In a hollow robot joint, this part lines the spinning motor shaft, protects the wires that pass through, and carries the output's angle to an encoder at the far end. All heights are from its lower end.

- Lower end: fixed for good in the output flange, in a Ø25 seat 5 mm deep with a stop.
- A ball bearing 25 × 32 × 4, from 100 to 104 mm, steadies it in the shaft. It is fitted from the lower end.
- Above the bearing the shaft's bore is Ø29.
- From 122 to 123.6 mm the tube passes through a Ø27.2 hole in a circuit board, which stands still.
- Encoder ring: bore Ø25, 6 mm high, lower face nominally at 125 mm. It is set by feeler to its reader, then held by an M2.5 set screw 3.8 mm above that face. It must return to the same angle after service.
- Clear bore of at least 18 mm, for plugs.
- The shaft turns at up to 2,020 rpm, the tube at 20.
- Yearly need: 10,000.

Every surface but one small flat is round and on one axis, so the tube is turned, from 6061 aluminium. It carries only the drag of a small bearing.

The bore is Ø20. The lower length is Ø24.94, which leaves a glue gap in the Ø25 seat and lets the bearing slide up freely. Only the last 4 mm, at Ø25.012, grip it, against a Ø26 shoulder. That larger diameter still clears the shaft's bore by 1.5 mm all round, and the board's hole by 0.6 mm.

The upper shoulder ends at 124.3 mm, 0.7 mm short of the encoder ring. The ring can then be set to its reader even where the parts below put that up to 0.7 mm low. A flat 0.2 mm deep takes the set screw and brings the ring back to its angle. It starts 1.5 mm above the ring's lower face, so the ring still has a full round seat below it.

The upper edge of the bore, where the wires leave, is rounded to a radius of 0.5 mm, because a sharp one could cut them.

The model, in CadQuery:

```python
"""Large cable tube. Z = 0 is the housing's output face; the tube's lower end lies at z = -5."""

import cadquery as cq

BOND = 0.06
BEARING_GRIP = 0.012
GUIDE_W = 4
BEARING_BOSS_H = 9
PLATE_T = 3
SPACER_T = 1
BOARD_T = 1.6
RING_GAP = 1.4
RING_WEB = 1.5
RING_PLAY = 0.02
RING_HUB_H = 6
RING_FLAT = 0.2
RING_SETTING = 0.7  # the output ring stays clear of the tube's shoulder: it is set to its reader with a feeler, and its screw holds it there
TUBE_EDGE = 0.5  # radius of the bore's upper edge, where the wires leave
END_CHAMFER = 0.3

web = 8  # height of the output flange's inner face
seat = 50  # height of the gear's seat in the housing
stack = 29
overhang = 6
tube_d = 26
tube_bore = 20

stack_z = seat + overhang + 1.5
deck = stack_z + stack + overhang + 1.5
guide_z = deck + 1
neck = tube_d - 1  # both ends of the cable tube
star_z = deck + BEARING_BOSS_H + 1
plate_z = star_z + 9
board_z = plate_z + PLATE_T + SPACER_T
board_top = board_z + BOARD_T
ring_z = board_top + RING_GAP
hub_z = web - 14.5

low = hub_z + 1.5
shoulder = ring_z - RING_SETTING
top = ring_z + RING_HUB_H

bore_r = tube_bore / 2
tube_r = tube_d / 2
low_r = (neck - BOND) / 2
guide_r = (neck + BEARING_GRIP) / 2
ring_r = (neck - RING_PLAY) / 2

# The half section of the tube, in the XZ plane
piece = (
    cq.Workplane("XZ")
    .moveTo(bore_r, low)
    .lineTo(low_r - END_CHAMFER, low)
    .lineTo(low_r, low + END_CHAMFER)
    .lineTo(low_r, guide_z - 1)
    .lineTo(guide_r, guide_z)
    .lineTo(guide_r, guide_z + GUIDE_W)
    .lineTo(tube_r, guide_z + GUIDE_W)
    .lineTo(tube_r, shoulder)
    .lineTo(ring_r, shoulder)
    .lineTo(ring_r, top - END_CHAMFER)
    .lineTo(ring_r - END_CHAMFER, top)
    .lineTo(bore_r + TUBE_EDGE, top)
    .tangentArcPoint((bore_r, top - TUBE_EDGE), relative=False)
    .close()
    .revolve(360, (0, 0), (0, 1))
)

# The flat for the output ring's screw
flat = (
    cq.Workplane("XY")
    .box(tube_d, 2, RING_HUB_H, centered=(True, False, False))
    .translate((0, neck / 2 - RING_FLAT, ring_z + RING_WEB))
)

result = piece.cut(flat)
```
